Four live terminals need an insulating support across the front of a 480 V transformer.

Measured from the support's middle, two earthed steel brackets hold it from behind with M8 bolts at x = ±175; the bolt heads are 18 mm across. The terminals are upright bars 30 mm wide, at x = ±40 and ±120. Each has two M6 screws, at z = ±10, with nuts behind the support.

Up to four terminals are already welded to their leads when the support goes in, so it slides in endways through a gap 10 mm deep. Contact washers behind the terminals begin 28 mm from its centre line.

A cable may pull any terminal down with 500 N, acting 27 mm in front of the support. Tightening a cable screw twists a terminal by 30 N m in its own plane. The air is warm and dusty. Quantity: 2,400 a year.

Sliding in endways calls for a bar with nothing standing out of its faces. It is sawn from 10 mm GPO-3, a glass-polyester laminate that resists tracking in dust, and then drilled: no mould is needed.

In a 10 mm gap the bar has no play, and sheet sold as 10 mm may be a few tenths thicker, so it can jam. The terminals' designer is therefore asked to have them welded 1 mm further forward, for a gap of 11 mm while the bar goes in. Their screws then draw them back onto the bar, and the leads bend by that 1 mm. The bar itself stays 10 mm thick.

The bar is 400 x 40 mm, which leaves 8 mm to the contact washers. With 500 N at x = 40, the bending moment is 500 x 135 x 215 / 350 = 41.5 N m. At the screw holes the section modulus is about 1,980 mm³, so the stress is 21 MPa, low for this laminate. The 16 N m twist (500 x 0.032) is to be tested.

The 30 N m twist becomes a pair of forces at the two M6 screws: 30 / 0.02 = 1,500 N each, or 1,500 / (6 x 10) = 25 MPa on the side of a hole.

The holes are 6.6 and 9 mm. From the outer terminal's edge to the earthed bolt head there are 31 mm of bare surface.

The model, in FreeCAD:

```python
"""Terminal rail, lying on its back: y here is the brief's z, and the terminals stand on the face at z = 10."""

import FreeCAD as App
import Part
from FreeCAD import Vector

GUSSET_X = 200  # outer faces of the two brackets, with which the bar ends flush
RAIL_L, RAIL_H, RAIL_T = 2 * GUSSET_X, 40, 10
BRACKET_X = 175
TERMINAL_PITCH = 80
TERMINAL_XS = [(k - 1.5) * TERMINAL_PITCH for k in range(4)]  # middles of the four terminals
TERMINAL_SCREW_PITCH = 20  # two screws bear the torque of the cable screw
CLEAR = {6: 6.6, 8: 9, 10: 11}

rail = Part.makeBox(RAIL_L, RAIL_H, RAIL_T, Vector(-RAIL_L / 2, -RAIL_H / 2, 0))

holes = [Part.makeCylinder(CLEAR[8] / 2, RAIL_T, Vector(x, 0, 0)) for x in (-BRACKET_X, BRACKET_X)]
for x in TERMINAL_XS:
    for y in (-TERMINAL_SCREW_PITCH / 2, TERMINAL_SCREW_PITCH / 2):
        holes.append(Part.makeCylinder(CLEAR[6] / 2, RAIL_T, Vector(x, y, 0)))

result = rail.cut(holes)
Part.show(result)
```
